The fixed column of an overhead lift hangs from a bolted flange, and a load 3.6 m below it magnifies every bit of give at that joint. Design the stiffener for the corner between column and flange. Each column gets four, so 48 a year.

Datum is the corner where the column's side face meets the flange's underside. The column is steel tube with a 5 mm wall, the flange steel plate 15 mm thick that reaches 75 mm beyond the column. A fillet weld already runs along the corner. M12 bolts sit 40 mm out from the column, 120 mm apart; the stiffener stands midway between two of them, and a socket must still reach their heads.

Starting and braking put up to 2.2 kN m into the joint.

Stiffness is the point here: if the flange opens by 0.1 mm across a 250 mm column, the load moves by about 1.4 mm. A triangular plate midway between the bolts ties the flange's free edge back to the column wall.

It is laser-cut from 8 mm S355, welded on and coated with the column. It reaches 140 mm down the column and 70 mm out, past the bolt line and 5 mm short of the flange's edge, which leaves a ledge for the weld. The inner corner is cut off by 12 x 12 mm, so the plate clears the fillet weld that is already there.

Both tips end in a blunt 12 mm edge, since a sharp point would burn away and leave no place for the weld to go round. Standing midway, the plate leaves about 45 mm beside each bolt head.

The model, in OpenSCAD:

```openscad
// Column gusset.

$fn = 96;

thickness = 8;

module column_gusset() {
    linear_extrude(thickness)
        polygon([[0, -12], [0, -140], [12, -140], [70, -12], [70, 0], [12, 0]]);
}

column_gusset();
```
